- Lower right leg of a 4.5 kg walking robot; joins knee to ankle. Five a year.
- Datum: knee axis, at the leg's mid-plane.
- Knee servo, inside: 40 wide, reaching 15 one way and 46 the other from its axis; may be turned about it. Mounting face, with spacer, 23 inboard. Its raised middle, 24 wide and ending 38 from the axis, and its horn, 28 across on the axis, pass this face. M2.5 holes 17.3 to each side at 8 and 30 from the axis, and 11 to each side at 43.
- Thigh: cheeks 56 apart inside, outside this part. An idler cap on the axis needs a face 25 outboard and an M3 thread.
- Ankle pitch axis: 124 below, 17 ahead. Horn and idler faces 46 apart, 28 across, four M2.5 on a 22 circle.
- Behind the ankle a servo corner, 70 from that axis, swings 65 degrees each way.
- 6.3 N m at either joint; falls on carpet.

The ankle faces are 46 apart and the knee's outer face is 25 out, which is exactly a 50 mm square tube with 2 mm walls. I mill it from 6061-T6 tube, with 3 mm lattice bars on all four sides.

The knee axis lies 8 mm from the tube's back. Hung straight down, the servo would stick out 12 mm behind along its whole length. Leaning it 25 degrees forward brings its lower end inside. One of the six holes still falls behind the wall, so five countersunk screws hold the servo, one of them level with its shaft.

The back wall is only 18 mm tall and ends 70 mm above the ankle axis. The swinging servo corner reaches √(70² − 24²) = 66 mm there, so it passes. Both side walls end in 15 mm radius bosses round the ankle's horn and idler. A 4.2 mm hole on the knee axis takes a pressed-in M3 standoff for the cap.

The part in CadQuery (millimetres):

```python
"""Right shank."""

import math
import cadquery as cq

SHANK, ANKLE_Y = 124, -17               # the ankle lies below and ahead of the knee
WALL = 2
CLINCH_HOLE = 4.2
BAR, RAIL, WINDOW_R = 3, 2.5, 1.7       # lattice: width of a bar, edge to the middle of a rail, corner of a window
ROOM = 0.5                              # round horns and servo crowns
CLEAR = {2: 2.2, 2.5: 2.7, 3: 3.2, 5: 5.3}
HEADS = {"ISO10642": {2.5: (5.6, 1.55), 3: (6.72, 1.86)}}


def pair(u, v):
    return [(-u, v), (u, v)]


def polar(r, angle, centre=(0, 0)):
    return (centre[0] + r * math.cos(math.radians(angle)), centre[1] + r * math.sin(math.radians(angle)))


def turned(points, angle, centre=(0, 0)):
    return [polar(math.hypot(u, v), math.degrees(math.atan2(v, u)) + angle, centre) for u, v in points]


class LARGE:                            # Dynamixel RX-64: case 40 x 61 x 41, flange faces 34 apart, rows of holes 34.6 apart at 22 pitch
    crown_width, crown_end = 24, 38
    horn_d, horn_circle, m = 28, 22, 2.5
    first, second, end = pair(17.3, 8), pair(17.3, 30), pair(11, 43)
    horn_screws = 4


HORN_BORE = 8


def horn_holes(servo, centre=(0, 0)):
    return [polar(servo.horn_circle / 2, a, centre) for a in range(45, 405, 360 // servo.horn_screws)]


SHANK_TUBE, SHANK_TOP, KNEE_TILT = 50, 2, 25
SHANK_FRONT, SHANK_BACK = ANKLE_Y - SHANK_TUBE / 2, ANKLE_Y + SHANK_TUBE / 2
SHANK_WAIST, SHANK_HEM, SHANK_BACK_WALL, SHANK_TAPER = -31, -63, (-36, -54), -88
SHANK_FRONT_END = -57                   # lower end of the front wall; the ankle's lead passes between it and the swinging servo
KNEE_HOLES = [LARGE.first[1], *LARGE.second, *LARGE.end]
KNEE_SCREWS = turned(KNEE_HOLES, 180 - KNEE_TILT)
CHEEK_R = 15


def across(x):
    """The plane at x, seen as (y, z); it extrudes toward +x."""
    return cq.Workplane("YZ", origin=(x, 0, 0))


def facing(y):
    """The plane at y, seen as (x, z); it extrudes toward the front."""
    return cq.Workplane("XZ", origin=(0, y, 0))


def span(plane, u0, u1, v0, v1):
    return plane.moveTo((u0 + u1) / 2, (v0 + v1) / 2).rect(abs(u1 - u0), abs(v1 - v0))


def cheek(plane, points, r, centre=(0, 0)):
    """An outline that runs anticlockwise through the points and closes round a boss."""
    def touch(point, way):
        u, v = point[0] - centre[0], point[1] - centre[1]
        return math.degrees(math.atan2(v, u) + way * math.acos(r / math.hypot(u, v)))
    start = touch(points[-1], 1)
    sweep = (touch(points[0], -1) - start) % 360
    arc = [polar(r, start + f * sweep, centre) for f in (0, 0.5, 1)]
    return (
        plane.moveTo(*arc[2])
        .polyline([*points, arc[0]], includeCurrent=True)
        .threePointArc(arc[1], arc[2])
        .close()
    )


def lattice(cells, pads=(), pad_r=0):
    """One window for each triangle of bars; the pads round screws and bosses stay."""
    windows = cq.Sketch()
    for cell in cells:
        a, b, c = (cq.Vector(*p) for p in cell)
        sides = [(b - c).Length, (c - a).Length, (a - b).Length]
        middle = (a * sides[0] + b * sides[1] + c * sides[2]) * (1 / sum(sides))
        shrink = 1 - (BAR / 2 + WINDOW_R) * sum(sides) / (b - a).cross(c - a).Length
        corners = [middle + (p - middle) * shrink for p in (a, b, c)]
        core = cq.Face.makeFromWires(cq.Wire.makePolygon(corners, close=True))
        if pads:
            core = core.cut(*[
                cq.Face.makeFromWires(cq.Wire.makeCircle(
                    (pad[2] if len(pad) > 2 else pad_r) + WINDOW_R, cq.Vector(pad[0], pad[1], 0), cq.Vector(0, 0, 1)
                ))
                for pad in pads
            ])
        for face in core.Faces():
            if face.Area() > 2:
                for wire in face.outerWire().offset2D(WINDOW_R):
                    windows = windows.face(wire)
    return windows


def crossed(u0, u1, v0, v1):
    corners = [(u0, v0), (u1, v0), (u1, v1), (u0, v1)]
    return [(corners[k - 1], corners[k], ((u0 + u1) / 2, (v0 + v1) / 2)) for k in range(4)]


def zigzag(nodes):
    return list(zip(nodes, nodes[1:], nodes[2:]))


def horn_pattern(wall, servo, centre=(0, 0)):
    return (
        wall.pushPoints(horn_holes(servo, centre)).circle(CLEAR[servo.m] / 2).cutBlind(WALL)
        .pushPoints([centre]).circle(HORN_BORE / 2).cutBlind(WALL)
    )


def crown_window(servo, angle=0):
    """Room for the raised middle of a servo's case and for its horn; at angle 0 the case reaches up."""
    low, high = -8, servo.crown_end + ROOM
    return (
        cq.Sketch()
        .push([(0, (low + high) / 2)])
        .rect(servo.crown_width + 2 * ROOM, high - low)
        .reset()
        .vertices()
        .fillet(WINDOW_R)
        .reset()
        .circle(servo.horn_d / 2 + ROOM)
        .clean()
        .moved(cq.Location(cq.Vector(0, 0, 0), cq.Vector(0, 0, 1), angle))
    )


def make_left_shank():
    inner, ankle = SHANK_TUBE / 2 - WALL, (ANKLE_Y, -SHANK)
    front, back, rail = SHANK_FRONT + RAIL, SHANK_BACK - RAIL, inner - 0.5
    nodes = [(front, SHANK_TOP - RAIL), (back, 0), (front, SHANK_WAIST), (back, -46), (front, SHANK_HEM), (back, SHANK_TAPER), (front, SHANK_TAPER)]
    cells = zigzag(nodes) + [((front, SHANK_TAPER), (back, SHANK_TAPER), (ANKLE_Y, -SHANK - 30))]
    ankle_pad = (*ankle, CHEEK_R)

    # outer wall, with the boss for the knee's idler cap
    windows = lattice(cells, [(0, 0, SHANK_BACK), ankle_pad])
    outer_wall = (
        cheek(across(inner), [(SHANK_BACK, SHANK_TAPER), (SHANK_BACK, 0), (0, 0), (0, SHANK_TOP), (SHANK_FRONT, SHANK_TOP), (SHANK_FRONT, SHANK_TAPER)], CHEEK_R, ankle)
        .extrude(WALL)
        .union(across(inner).circle(SHANK_BACK).extrude(WALL))
        .cut(across(inner).placeSketch(windows).extrude(WALL))
        .pushPoints([(0, 0)])
        .circle(CLINCH_HOLE / 2)
        .cutBlind(WALL)
    )
    outer_wall = horn_pattern(outer_wall, LARGE, ankle)

    # inner wall, through which the knee servo looks
    windows = lattice([((front, SHANK_TOP - RAIL), (-23, SHANK_TOP - RAIL), (front, SHANK_WAIST)), *cells[3:]], [ankle_pad, *KNEE_SCREWS], 4.5)
    inner_wall = (
        cheek(across(-inner - WALL), [(SHANK_BACK, SHANK_TAPER), (SHANK_BACK, -28), (-13, -15), (-13, 5), (SHANK_FRONT + 16, 5), (SHANK_FRONT + WALL, SHANK_TOP), (SHANK_FRONT, SHANK_TOP), (SHANK_FRONT, SHANK_TAPER)], CHEEK_R, ankle)
        .extrude(WALL)
        .cut(across(-inner - WALL).placeSketch(crown_window(LARGE, 180 - KNEE_TILT)).extrude(WALL))
        .cut(across(-inner - WALL).placeSketch(windows).extrude(WALL))
    )
    inner_wall = horn_pattern(inner_wall, LARGE, ankle)

    windows = lattice(crossed(-rail, rail, SHANK_WAIST, SHANK_TOP - RAIL) + crossed(-rail, rail, SHANK_FRONT_END + RAIL, SHANK_WAIST))
    front_wall = (
        span(facing(SHANK_FRONT + WALL), -inner, inner, SHANK_FRONT_END, SHANK_TOP)
        .extrude(WALL)
        .cut(facing(SHANK_FRONT + WALL).placeSketch(windows).extrude(WALL))
    )

    top, bottom = SHANK_BACK_WALL[0] - RAIL, SHANK_BACK_WALL[1] + RAIL
    windows = lattice(zigzag([(-rail, bottom), (-rail, top), (0, bottom), (rail, top), (rail, bottom)]))
    back_wall = (
        span(facing(SHANK_BACK), -inner, inner, *SHANK_BACK_WALL)
        .extrude(WALL)
        .cut(facing(SHANK_BACK).placeSketch(windows).extrude(WALL))
    )

    outside = cq.Workplane(cq.Plane(origin=(-inner - WALL, 0, 0), xDir=(0, -1, 0), normal=(-1, 0, 0)))
    return (
        outer_wall.union(front_wall).union(back_wall).union(inner_wall)
        .copyWorkplane(outside)
        .pushPoints([(-y, z) for y, z in KNEE_SCREWS])
        .cskHole(CLEAR[2.5], HEADS["ISO10642"][2.5][0], 90, depth=WALL)
    )


result = make_left_shank().mirror("YZ")
```
